Please design the post that holds two plastic links together, one above and one below a row of air tubes in an egg lifter. Eight per lifter, so 16,000 a year.

With both links resting on the tubes, the outer faces of their bosses are 29.4 mm apart. Each boss has a 3.2 mm round hole, which opens outward into a 3.3 mm square pocket, 2.8 deep. The channel around the boss is 7.8 mm wide.

The links must swing freely, so keep 0.2 to 0.5 mm of total end play however hard the joint is tightened. Worst pull along the post is 7 N. Farm staff must be able to take the pair apart from below, with one tool and nothing held on top. It is washed often.

End play must not depend on the fitter, so the post itself sets it. It is 29.7 mm from under the head to the tip, and an M2 screw with a 6 mm wafer head and a locking patch seats on that tip. The bosses keep 0.3 mm however tight the screw is, provided that the tip doesn't yield; soft wire is not enough for that.

The top end is a flat head, 6 mm across and 1 mm thick, which sits within the channel. Below it a 3 mm square neck, 2.5 mm long, fits the link's pocket. It stops the post turning while it sits in the pocket. Once the screw is 2.2 mm out, the driver's push can lift the neck clear, and the locking patch then turns the post with the screw. So pull the lower link down against the screw's head as it comes out; one screwdriver from below is then enough, with nothing held on top.

Stainless 304 survives washing and heads well. Cold heading forms head and neck from 3 mm wire with almost no waste, which pays at 16,000 a year.

The far end is drilled 7.5 mm deep and tapped for 6 mm, enough for a 5 mm screw. That leaves 0.5 mm of wall outside the thread. Its real load is not the 7 N pull but the screw: at 0.2 N m it clamps with about 0.2 / (0.2 x 0.002) = 500 N. That is 130 MPa over the wall's 3.9 mm², against a yield of 205 MPa for soft 304. The chamfered tip has only 2.2 mm² and sees 230 MPa, so it may bed in by 0.03 mm, which still leaves 0.27 mm of play. But a harder turn spoils it: at 0.25 N m, or 625 N, soft 304 beds in by 0.1 mm and the play is down to its limit of 0.2 mm. Soft wire therefore misses the need. A stainless M2 screw breaks at about 0.4 N m, or 1000 N, which puts 460 MPa on the tip and 250 MPa on the wall. So the wire must be cold-drawn 304 with a yield of at least 450 MPa, as in class 70 screws; the tip then beds in by less than 0.01 mm before the screw breaks. A 0.2 mm chamfer leads the post into the links.

The part in build123d (millimetres):

```python
"""Tie post. z = 0 is under the flat head; the far end is tapped M2."""

from math import radians, tan
from build123d import *

PAD_Z = 9.5
LINK_PLAY = 0.15
LINK_Z = PAD_Z + LINK_PLAY
LINK_BOSS_H = 5.2
TIE_D = 3
TIE_HEAD_D = 6
TIE_HEAD_H = 1
TIE_CHAMFER = 0.2
TIE_NECK_L = 2.5  # a square neck keeps the post from turning
M2 = 2
M2_DRILL = 1.6
TIE_THREAD_L = 6
TIE_DRILL_L = 7.5
TIE_L = 2 * (LINK_Z + LINK_BOSS_H)  # the screw seats on the post's end, so this length sets the play of the links
DOWN = (Align.CENTER, Align.CENTER, Align.MAX)


def outline(points, plane=Plane.XZ, rounded=(), radius=0.5):
    """A closed sketch through the points, with the corners at the points in rounded filleted."""
    with BuildSketch(plane) as sketch:
        with BuildLine():
            Polyline(*points, close=True)
        make_face()
        if rounded:
            fillet([v for v in sketch.vertices() if any(abs(v.X - a) + abs(v.Y - b) < 1e-4 for a, b in rounded)], radius)
    return sketch.sketch


TIE_HEAD = [(0, TIE_HEAD_H), (TIE_HEAD_D / 2 - 0.3, TIE_HEAD_H), (TIE_HEAD_D / 2, TIE_HEAD_H - 0.3), (TIE_HEAD_D / 2, 0)]
TIE_TIP = [(TIE_D / 2, TIE_CHAMFER - TIE_L), (TIE_D / 2 - TIE_CHAMFER, -TIE_L)]

drill, tapped, drilled = M2_DRILL / 2, TIE_THREAD_L - TIE_L, TIE_DRILL_L - TIE_L
hole = [(M2 / 2, -TIE_L), (M2 / 2, tapped), (drill, tapped), (drill, drilled), (0, drilled + drill / tan(radians(59)))]
with BuildPart() as post:
    revolve(outline([*TIE_HEAD, (TIE_D / 2, 0), *TIE_TIP, *hole]), Axis.Z)
    Box(TIE_D, TIE_D, TIE_NECK_L, align=DOWN)

result = post.part
```
